The large gear of a quadcopter's propeller drive turns the propeller shaft and also passes the lift to a bearing. Heights are from the underside of its seat on the shaft.

- Pinion: nylon, 11 teeth, module 0.3, 20°, profile shift +0.35, at 10.35 mm centres; its teeth run from 0 to 3.1 mm, below a shroud.
- Shaft: knurled seat 2.1 mm in diameter and 3 long, above a 3.2 mm head.
- Bearing: bronze bush of 4 mm outside and 2 mm bore, its lower face at 3.7 mm. The rotor must rise 0.4 mm before the gear bears on it.
- Load: 6 mN m at 6,500 rpm, with 0.6 N of lift.
- Posts around it leave a radius of 9.2 mm clear; the floor is 1.2 mm below.
- Light weight matters. 200,000 a year, unlubricated teeth.

With these centres the wheel has 2 × 10.35 / 0.3 - 11 = 58 teeth. A shift of -0.35 balances the pinion's, and thinning the teeth by 0.09 mm gives backlash. The tips reach 8.9 mm radius, inside the posts.

Acetal slides well on both nylon and bronze, and injection moulding forms the teeth without a cutting step.

The face is 2.2 mm wide, from 0.2 to 2.4 mm. Even when the rotor has risen by 0.4 mm it stays 0.3 mm below the pinion's shroud. At peak the teeth carry 6 / 8.7 = 0.7 N.

To save weight, a 1 mm web with five 3 mm holes joins the rim to the hub. The hub is 4 mm across and 3.3 high, which leaves exactly the 0.4 mm of rise, and its top is the thrust face: 0.6 N on about 5 mm² is 0.12 MPa. The 2.04 mm bore presses onto the knurl.

The part in CadQuery (millimetres):

```python
"""Main gear."""

import math
import cadquery as cq

DRAFT = 1.0
MODULE = 0.3
GEAR_TEETH = 58
SHIFT = 0.35
BACKLASH = 0.09
GEAR_W, GEAR_RIM_R, GEAR_WEB, GEAR_HUB_D, GEAR_HUB_L, GEAR_HUB_UNDER = 2.2, 7.4, 1.0, 4, 3.3, 0.2
GEAR_HOLE_D, GEAR_HOLE_CIRCLE, GEAR_HOLES, GEAR_GATE = 3, 5, 5, 3.8
GEAR_SEAT_D = 2.1
PRESS = 0.06
LEAD_IN = 0.3


def tan(degrees):
    return math.tan(math.radians(degrees))


def polar(r, degrees):
    return r * math.cos(math.radians(degrees)), r * math.sin(math.radians(degrees))


def pin(x, y, d, root, tip, draft=DRAFT):
    """A boss, peg or cored hole of diameter d at its tip."""
    h = abs(tip - root)
    return cq.Solid.makeCone(
        d / 2 + h * tan(draft), d / 2, h, cq.Vector(x, y, root), cq.Vector(0, 0, tip - root)
    )


def teeth(plane, count, shift, thinning=0.0):
    """An involute gear's outline, 20 degrees, with a tooth on +x."""
    pitch = MODULE * count / 2
    base, root, tip = pitch * math.cos(math.radians(20)), pitch + MODULE * (shift - 1.25), pitch + MODULE * (shift + 1)
    involute = lambda r: math.degrees(math.sqrt(r * r / base ** 2 - 1) - math.acos(base / r))
    thick = math.degrees((MODULE * (math.pi / 2 + 2 * shift * tan(20)) - thinning) / (2 * pitch)) + involute(pitch)
    middle = (root + tip) / 2
    at_root, at_middle, at_tip = [thick - involute(r) for r in (root, middle, tip)]
    outline = plane.moveTo(*polar(root, -at_root))
    for k in range(count):
        turn = 360 / count * k
        outline = (
            outline
            .threePointArc(polar(middle, turn - at_middle), polar(tip, turn - at_tip))
            .threePointArc(polar(tip, turn), polar(tip, turn + at_tip))
            .threePointArc(polar(middle, turn + at_middle), polar(root, turn + at_root))
            .threePointArc(polar(root, turn + 180 / count), polar(root, turn + 360 / count - at_root))
        )
    return outline.close()


rim = (
    teeth(cq.Workplane("XY", origin=(0, 0, GEAR_HUB_UNDER)), GEAR_TEETH, -SHIFT, BACKLASH)
    .moveTo(0, 0)
    .circle(GEAR_RIM_R)
    .extrude(GEAR_W)
)
web = (
    cq.Workplane("XY", origin=(0, 0, GEAR_HUB_UNDER + (GEAR_W - GEAR_WEB) / 2))
    .circle(GEAR_RIM_R)
    .polarArray(GEAR_HOLE_CIRCLE, 36, 360, GEAR_HOLES)
    .circle(GEAR_HOLE_D / 2)
    .extrude(GEAR_WEB)
)
pad = cq.Workplane(obj=pin(GEAR_GATE, 0, 1.5, GEAR_HUB_UNDER + GEAR_W / 2, 0, 5))  # pad for the gate
hub = cq.Workplane("XY").circle(GEAR_HUB_D / 2).extrude(GEAR_HUB_L).faces(">Z").edges().chamfer(0.3)

bore = cq.Workplane("XY").circle((GEAR_SEAT_D - PRESS) / 2).extrude(GEAR_HUB_L)
# the lead-in of the bore
mouth = cq.Workplane(
    obj=cq.Solid.makeCone((GEAR_SEAT_D - PRESS) / 2 + LEAD_IN, (GEAR_SEAT_D - PRESS) / 2 - LEAD_IN, 2 * LEAD_IN)
)

result = rim.union(web).union(pad).union(hub).cut(bore).cut(mouth)
```
